- Swings ±140° in a robot's fork and carries the torch's drive. Datum: crossing of bend and torch axes.
- Ahead: reducer with a 100 mm spigot, 26 long; its 124 mm flange seats at 76, eight M5 on 112.
- Left: drive output, 50 mm, face at 45, eight M5 threads on 30, 4 mm dowel on a 41 circle, 70 N m peak. Its still case, 70 mm, starts at 50.
- Right: bearing stub with a 70 mm spigot; its flange seats at 54, six M4 on 79, 50° apart, with the wide gap ahead.
- Bevel gears in oil: wheel 86 mm, 26 to 46 ahead; pinion 68.4 mm, 34 to 46 right, entering from the right.
- Behind: an 18 mm hose swings in and passes forward through a 50 mm sleeve.
- Fork cheeks: 64 mm to each side.
- Between oil and notch: a 40 mm sealing cap, 4 thick, 29 to 33 right.
- Zero marks for a 6 mm gauge: a slot in the front's rim for the torch axis; a hole in the left side, 55 ahead, reached through the cheek, for the bend axis.
- Payload 5 kg; spatter; 400 a year.

Gear room, two ears and hose passage must stay in line, so they are one A356 sand casting, milled from each side. Bolted ears would add joints to an oil room.

The front is 124 mm across, like the reducer's flange. Behind its 100 mm bore an 89 mm room clears the bevel wheel by 1.5 mm all round. The right ear's 70 mm bore lets the pinion through and then centres the stub.

From behind, a 58 mm notch gives the hose 20 mm on each side. Its floor leaves a 4 mm wall, which holds the sleeve.

The left ear is 16 mm thick under a 4 mm deep pilot. Its M5 screws go in from the notch, with the key passed through a 40 mm hole in the right ear. The sealing cap must then close that hole, or the oil runs out into the notch. Friction carries about 8 × 6 kN × 0.15 × 0.015 m = 108 N m against the 70 N m peak; the dowel sets the angle. A 73 mm recess clears the drive's still case by 1.5 mm.

CAD program (build123d, mm):

```python
"""Wrist body. The origin is the brief's datum; ahead is -Y, up is +Z, and right is +X, as seen from the front."""

import math
from bisect import bisect
from collections import namedtuple
from functools import cache
from itertools import accumulate
from build123d import *

PX, NX, PY, NY, PZ, NZ = (Vector(v) for v in ((1, 0, 0), (-1, 0, 0), (0, 1, 0), (0, -1, 0), (0, 0, 1), (0, 0, -1)))
CUT = Mode.SUBTRACT
STOCK = 3
DRAFT = 1.5
LEAD_IN = 0.5
PITCH = {3: 0.5, 4: 0.7, 5: 0.8, 6: 1, 8: 1.25, 10: 1.5, 12: 1.75, 16: 2, 25: 1.5, 32: 1.5}
CLEAR = {3: 3.4, 4: 4.5, 5: 5.5, 6: 6.6, 8: 9, 10: 11, 16: 17.5}
WRIST_PILOT = 4
ZERO_WIDE = 6
ZERO_DEEP = 6
ZERO_5_R = 55
Bearing = namedtuple("Bearing", "bore d wide at")
Wave = namedtuple("Wave", "flange flange_at spigot spigot_at circle screw output out_circle out_count out_screw bore input_end dowel dowel_circle front back")
WAVE_HOLLOW = Wave(124, (6, 18), 100, (18, 44), 112, 5, 88, 68, 8, 5, 51, 48, 5, 69, Bearing(55, 68, 7, 14.5), Bearing(70, 90, 10, 34))
WAVE_SOLID = Wave(90, (29, 35), 70, (5, 29), 81, 4, 50, 30, 8, 5, 0, 51, 4, 41, Bearing(8, 16, 5, 9), Bearing(12, 24, 6, 29))
WAVE_DOWEL = 10
SLEEVE_D = 50
EAR_R, EAR_LEFT, EAR_RIGHT, NOTCH_WIDE, NOTCH_FLOOR, WRIST_FACE = 48, -61, 54, 58, -21, -76
EAR_FLOOR = -45  # the left drive's case reaches into the ear
WRIST_ROWS = [(-83, -62, 62, -62, 62, 2, 0), (-62, -62, 62, -62, 62, 2, 0), (-40, -61, 60, -57, 57, 2.5, 0), (-18, -60, 54, -48, 48, 3.6, 0), (0, -57, 51, -44, 44, 4.5, 0)]
TRUNNION_D, TRUNNION_CIRCLE, TRUNNION_ANGLES = 70, 79, [-90 + a for a in (-125, -75, -25, 25, 75, 125)]
CAP_D = 40


def sind(a):
    return math.sin(math.radians(a))


def cosd(a):
    return math.cos(math.radians(a))


def tand(a):
    return math.tan(math.radians(a))


def plane(point, way):
    """The plane at point that faces way; its x is up, or +X if it faces up or down."""
    return Plane(origin=point, x_dir=PX if abs(way.Z) > 0.9 else PZ, z_dir=way)


def spaced(count):
    return [(k + 0.5) * 360 / count for k in range(count)]


def ring(centre, way, circle, angles):
    """Points on a bolt circle."""
    on = plane(centre, Vector(*map(abs, way)))
    return [on.from_local_coords((circle / 2 * cosd(a), circle / 2 * sind(a))) for a in angles]


def outline(corners):
    """A sketch through corners (u, v) or (u, v, radius)."""
    clockwise = sum(a[0] * b[1] - a[1] * b[0] for a, b in zip(corners, [*corners[1:], corners[0]])) < 0
    with BuildSketch() as sketch:
        with BuildLine():
            Polyline([c[:2] for c in corners[::-1 if clockwise else 1]], close=True)
        make_face()
        for corner in corners:
            if len(corner) > 2:
                fillet(sketch.vertices().sort_by_distance(corner[:2])[0], corner[2])
    return sketch.sketch


def oblong(u0, u1, v0, v1, r=None):
    return outline([(u, v, r) if r else (u, v) for u, v in ((u0, v0), (u1, v0), (u1, v1), (u0, v1))])


def turn(section, on=Plane.XY, mode=Mode.ADD):
    """Revolves the half section (radius, height[, fillet]) about the plane's normal."""
    revolve(on.location * (Plane.XZ * outline(section)), Axis(on.origin, on.z_dir), mode=mode)


def pad(sketch, on, length, draft=0, edge=0, mode=Mode.ADD):
    """Extrudes a sketch from a plane, with draft and a rounded far edge."""
    with BuildPart() as block:
        extrude(sketch, abs(length), dir=PZ, taper=draft)
        if edge:
            fillet(block.faces().sort_by(Axis.Z)[-1].edges(), edge)
    add(on.location * (block.part if length > 0 else block.part.mirror(Plane.XY)), mode=mode)


def rod(d, start, end, on=Plane.XY, mode=Mode.ADD):
    add(Solid.make_cylinder(d / 2, end - start, on.offset(start)), mode=mode)


def tube(bore, d, start, end, on=Plane.XY, mode=Mode.ADD):
    turn([(bore / 2, start), (d / 2, start), (d / 2, end), (bore / 2, end)], on, mode)


def ridge(point, way, pull, wide=400, deep=30):
    """Trims the end that faces way so that it falls off from the parting to both sides."""
    fall = wide / 2 * tand(1.2)
    on = Plane(origin=point, x_dir=pull, z_dir=pull.cross(way)).offset(-wide / 2)
    pad(outline([(-wide / 2, -fall), (0, 0), (wide / 2, -fall), (wide / 2, deep), (-wide / 2, deep)]), on, wide, mode=CUT)


Facing = namedtuple("Facing", "way at d inner over", defaults=(0, 6))
Bore = namedtuple("Bore", "way at d depth rough lead over", defaults=(0, 0, 0))
Pocket = namedtuple("Pocket", "way at along long wide r depth over", defaults=(0, 6))
Holes = namedtuple("Holes", "way points d depth kind sink sink_d over", defaults=("drill", 0, 0, 0))
BackFace = namedtuple("BackFace", "way at d depth through")
SideFace = namedtuple("SideFace", "way at out long depth over", defaults=(6,))


def zero_slot(way, end, out):
    """A mastering slot in a rim; it is cut in one set-up with the joint's seat."""
    return Pocket(way, end + out * 13, out, 26, ZERO_WIDE, ZERO_WIDE / 2 - 0.1, ZERO_DEEP, 0.5)


def dowel_point(gear, centre=Vector(), way=PZ, angle=90):
    return ring(centre, way, gear.dowel_circle, [angle])[0]


def core_d(h):
    """The drill that goes before a tap or a reamer."""
    if h.kind == "ream":
        return round(h.d, 1) - (0.2 if h.d < 13 else 0.25)
    return h.d - (PITCH[h.d] if h.kind == "tap" else 0)


def hole_section(h):
    """Half section of a drilled, reamed, tapped or flat-bottomed hole with its counterbore and the drill's point."""
    r = core_d(h) / 2
    end = h.depth + (3 * PITCH[h.d] if h.kind == "tap" else 1.5 if h.kind == "ream" else 0)
    mouth = [(h.sink_d / 2, h.over), (h.sink_d / 2, -h.sink), (h.d / 2, -h.sink)] if h.sink_d else [(h.d / 2, h.over)]
    step = [(h.d / 2, -h.depth), (r, -h.depth)] if end > h.depth else []
    return [(0, h.over), *mouth, *step, (r, -end), (0, -end - r * tand(31 if h.kind == "jig" else 20) * (r < 12.5 and h.kind != "flat"))]


def cutter(section, on):
    wire = Wire.make_polygon([(r, 0, z) for r, z in section])
    return on.location * Solid.revolve(Face(wire), 360, Axis.Z)


def machine(*features):
    """Cuts machined features from the part that is being built."""
    for f in features:
        if isinstance(f, Holes):
            add([cutter(hole_section(f), plane(p, f.way)) for p in f.points], mode=CUT)
        elif isinstance(f, Facing):
            tube(f.inner, f.d, 0, f.over, plane(f.at, f.way), CUT)
        elif isinstance(f, BackFace):
            rod(f.d, -f.depth, 0, plane(f.at, f.way), CUT)
        elif isinstance(f, SideFace):
            pad(oblong(0, f.over, -f.long / 2, f.long / 2), Plane(origin=f.at, x_dir=f.out, z_dir=f.way), -f.depth, mode=CUT)
        elif isinstance(f, Bore):
            r = f.d / 2
            mouth = [(r + f.lead, f.over + 0.1), (r + f.lead, 0), (r, -f.lead)] if f.lead else [(r, f.over + 0.1)]
            add(cutter([(0, f.over + 0.1), *mouth, (r, -f.depth), (0, -f.depth)], plane(f.at, f.way)), mode=CUT)
        else:
            on = Plane(origin=f.at, x_dir=f.along, z_dir=f.way).offset(-f.depth)
            pad(oblong(-f.long / 2, f.long / 2, -f.wide / 2, f.wide / 2, f.r), on, f.depth + f.over, mode=CUT)


def section_wire(x, y0, y1, z0, z1, n, mid, slope):
    """The outline across X at x: y0 to y1 wide at height mid, z0 to z1 high; n is 2 for an ellipse, 6 for nearly square."""
    y, half, edges = (y0 + y1) / 2, (y1 - y0) / 2, []
    for high in (z1 - mid, z0 - mid):
        lean = min(slope * abs(high), 0.6 * half)
        turns = [k * math.pi / 400 for k in range(401)]
        rise = [abs(math.sin(t)) ** (2 / n) if 0 < k < 400 else 0 for k, t in enumerate(turns)]
        fine = [Vector(x, y + (half - lean * r) * math.copysign(abs(math.cos(t)) ** (2 / n), math.cos(t)), mid + high * r) for t, r in zip(turns, rise)]
        run = [0, *accumulate((b - a).length for a, b in zip(fine, fine[1:]))]
        spots = [(bisect(run, s := run[-1] * k / 12) - 1, s) for k in range(1, 12)]
        points = [fine[0], *(fine[i] + (fine[i + 1] - fine[i]) * ((s - run[i]) / (run[i + 1] - run[i])) for i, s in spots), fine[-1]]
        ways = [Vector(0, -lean, way * high).normalized() * (run[-1] / 12) for way in (1, -1)]
        edges.append(Edge.make_spline(points, ways, parameters=list(range(13)), scale=False))
    return Wire(edges)


def even(rows):
    """Rows at even steps, on curves that pass through the given ones and never overshoot them."""
    steps = [math.hypot(b[0] - a[0], max(abs(v - u) for u, v in zip(a[1:5], b[1:5]))) for a, b in zip(rows, rows[1:])]
    rates = [[(v - u) / h for u, v in zip(a, b)] for a, b, h in zip(rows, rows[1:], steps)]
    slopes = [rates[0], *([2 * p * q / (p + q) if p * q > 0 else 0 for p, q in zip(a, b)] for a, b in zip(rates, rates[1:])), rates[-1]]
    out, count = [], min(max(round(sum(steps) / 20), 12), 24)
    for i in range(count):
        s, k = i * sum(steps) / (count - 1), 0
        while k < len(steps) - 1 and s > steps[k]:
            s, k = s - steps[k], k + 1
        t, h = s / steps[k], steps[k]
        out.append([(1 + 2 * t) * (1 - t) ** 2 * a + t * (1 - t) ** 2 * h * p + t * t * (3 - 2 * t) * b + t * t * (t - 1) * h * q
                    for a, b, p, q in zip(rows[k], rows[k + 1], slopes[k], slopes[k + 1])])
    return out


def flow(rows, on, wall=0, mode=Mode.ADD):
    """Lofts rows (x, y0, y1, z0, z1, n, mid) along the plane's X, with draft from mid; wall gives the room inside."""
    rows = [(x, y0 + wall, y1 - wall, z0 + wall, z1 - wall, n, mid) for x, y0, y1, z0, z1, n, mid in rows]
    add(Solid.make_loft([on * section_wire(*row, tand(DRAFT)) for row in even(rows)]), mode=mode)


WRIST_CUTS = dict(
    face=Facing(NY, PY * WRIST_FACE, 150),
    zero_6=zero_slot(NY, Vector(0, WRIST_FACE, -58), NZ),
    spigot=Bore(NY, PY * WRIST_FACE, WAVE_HOLLOW.spigot, 27, 76, LEAD_IN),
    wheel_room=Bore(NY, PY * (WRIST_FACE + 27), 89, 20, 76),
    tooth_room=Bore(NY, PY * (WRIST_FACE + 47), 81, 4, over=5),
    sleeve=Bore(NY, PY * (WRIST_FACE + 51), SLEEVE_D, 9, lead=LEAD_IN),
    case=Holes(NY, ring(PY * WRIST_FACE, PY, WAVE_HOLLOW.circle, spaced(8)), 5, 10, "tap"),
    notch=Pocket(PY, PY * (EAR_R + 1), PZ, 150, NOTCH_WIDE, 11, EAR_R + 1 - NOTCH_FLOOR, 0),
    right=Facing(PX, PX * EAR_RIGHT, 2 * EAR_R + 4, over=9),
    trunnion=Bore(PX, PX * EAR_RIGHT, TRUNNION_D, 21, lead=LEAD_IN),
    cap=Bore(PX, PX * (EAR_RIGHT - 21), CAP_D, 6, lead=LEAD_IN),
    trunnion_screws=Holes(PX, ring(PX * EAR_RIGHT, PX, TRUNNION_CIRCLE, TRUNNION_ANGLES), 4, 10, "tap"),
    left=Facing(NX, PX * (EAR_LEFT - 1.5), 2 * EAR_R + 4),
    gear_room=Bore(NX, PX * (EAR_LEFT - 1.5), WAVE_SOLID.spigot + 3, EAR_FLOOR - WRIST_PILOT - EAR_LEFT + 1.5),
    pilot=Bore(NX, PX * (EAR_FLOOR - WRIST_PILOT), WAVE_SOLID.output, WRIST_PILOT, lead=LEAD_IN),
    dowel=Holes(NX, [dowel_point(WAVE_SOLID, PX * EAR_FLOOR, PX, -90)], WAVE_SOLID.dowel, WAVE_DOWEL / 2, "ream"),
    zero_5=Holes(NX, [Vector(EAR_LEFT - 1, -ZERO_5_R)], ZERO_WIDE, 5, "ream", over=2),
    ear_screws=Holes(NX, ring(PX * EAR_FLOOR, PX, WAVE_SOLID.out_circle, spaced(WAVE_SOLID.out_count)), CLEAR[5], 18),
    oil_plugs=Holes(PZ, [Vector(40, 0, EAR_R + 2), Vector(0, -43, 60)], 6, 18, "tap"))


@cache
def wrist_skin():
    with BuildPart() as ears:
        rod(2 * EAR_R, EAR_LEFT - 8, EAR_RIGHT + 4, plane((0, 0, 0), PX))
        ridge(PX * (EAR_RIGHT + STOCK), PX, PZ)
    with BuildPart() as notch:
        pad(outline([(70, -70), (70, 70), (-52, 70), (NOTCH_FLOOR + 1, 43, 6), (NOTCH_FLOOR + 3, 0), (NOTCH_FLOOR + 1, -43, 6), (-52, -70)]), Plane.YZ.offset(-NOTCH_WIDE / 2), NOTCH_WIDE)
        pad(outline([(side * (NOTCH_WIDE / 2 - STOCK + abs(z) * tand(DRAFT)), side * z) for side in (1, -1) for z in (-70, 0, 70)]), Plane.XZ.offset(-80), 160, mode=Mode.INTERSECT)
    with BuildPart() as skin:
        flow(WRIST_ROWS, Plane(origin=(0, 0, 0), x_dir=PY, z_dir=NZ))
        add(ears.part)
        ridge(PY * (WRIST_FACE - 4), NY, PZ)
        ridge(PX * (EAR_LEFT - 5), NX, PZ)
        add(notch.part, mode=CUT)
    return skin.part


@cache
def wrist_room():
    with BuildPart() as room:
        rod(76, WRIST_FACE - 50, WRIST_FACE + 42, plane((0, 0, 0), PY))
    return room.part


skin = wrist_skin()
room = wrist_room()
cuts = WRIST_CUTS

with BuildPart() as piece:
    add(skin)
    if room:
        add(room, mode=CUT)
    machine(*cuts.values())

result = piece.part
```
